We need the right-hand side of the chiller's cover. The brake cannot fold a full U, so roof and left side come as one piece that ends at x = 128. Yours closes the rest.

Datum: x from the centreline, y from the rear panel's face, z from the ground. The outer face is at x = 145, the roof's top at z = 401, the front panel's face at y = 550. A 26 mm wide strip under the roof, centred on x = 128, joins the halves by spot welds. Two beams, 40 wide, are welded inside at y 52 and 498. Each brings in up to 175 N of upward pull from a handle.

M4 screws enter base and panels at z 29, 196 and 363 for y 11 and 539, and at z 21 for y 152 and 398.

A filter door, 232 wide and centred on y = 373, fills z 51 to 364. It rests on the lower edge, and latch tongues grip 3 mm behind the side edges. Two strips, 18 wide, are welded inside along the side edges from z 57 to 317; they reach 6 mm into the window and keep the door from going in too far.

One sheet with one bend does this: 1.21 mm steel, punched flat with its window, folded, welded to its neighbours and then powder coated.

The top flange is 17 mm wide and meets the roof at x = 128. Half of the joining strip, 13 mm, lies under it and ends before the bend begins, so the spot welds sit on flat metal.

The window is 233.2 × 314 mm. That leaves the door 0.6 mm at each side and 1 mm at the head, with its lower edge on the sill. About 36 mm of sheet remains above the window and 40 mm below it, so the side stays a closed frame that can pass the handle's pull down to the screws. The window's plain edges serve as the latches' catches.

Eight 5 mm holes give the M4 screws room to find their threads. The sheet runs 1 mm past each panel to hide the joint, and reaches down to z = 10.8 to cover the base's edge.

CAD program (OpenSCAD, mm):

```openscad
// Cover side.

$fn = 96;

WIDTH = 290;
LENGTH = 550;
TOP = 401;
T = 1.21;  // all sheet steel; the inside radius of bends is the same
OVERHANG = 1;
FOOT_H = 12;
BOTTOM = FOOT_H - T;
SCREW_IN = 11;  // cover screws in the panels
SCREW_ZS = [29, 196, 363];
SILL_YS = [152, LENGTH - 152];  // cover screws in the base
SILL_Z = 21;
SEAM_X = WIDTH / 2 - 17;
DOOR_Y = 373;
DOOR_W = 232;
DOOR_SILL = 51;
DOOR_TOP = 364;
DOOR_GAP = 0.6;
HEAD_GAP = 1;

ends = [SCREW_IN, LENGTH - SCREW_IN];

function arc(c, r, a0, a1, n = $fn / 4) =
    [for (i = [0 : n]) let (a = a0 + (a1 - a0) * i / n) c + r * [cos(a), sin(a)]];

// Bent sheet, seen along y.
module profile() {
    bend = [WIDTH / 2 - 2 * T, TOP - 2 * T];
    polygon(concat(
        [[SEAM_X, TOP - T], [SEAM_X, TOP]],
        arc(bend, 2 * T, 90, 0),
        [[WIDTH / 2, BOTTOM], [WIDTH / 2 - T, BOTTOM]],
        arc(bend, T, 0, 90)
    ));
}

// Door opening and screw holes, drawn in y and z.
module openings() {
    translate([DOOR_Y - DOOR_W / 2 - DOOR_GAP, DOOR_SILL])
        square([DOOR_W + 2 * DOOR_GAP, DOOR_TOP + HEAD_GAP - DOOR_SILL]);
    for (y = ends, z = SCREW_ZS)
        translate([y, z]) circle(2.5);
    for (y = SILL_YS)
        translate([y, SILL_Z]) circle(2.5);
}

difference() {
    translate([0, LENGTH / 2, 0])
        rotate([90, 0, 0])
            linear_extrude(LENGTH + 2 * OVERHANG, center = true)
                profile();
    rotate([90, 0, 90])
        linear_extrude(WIDTH)
            openings();
}
```
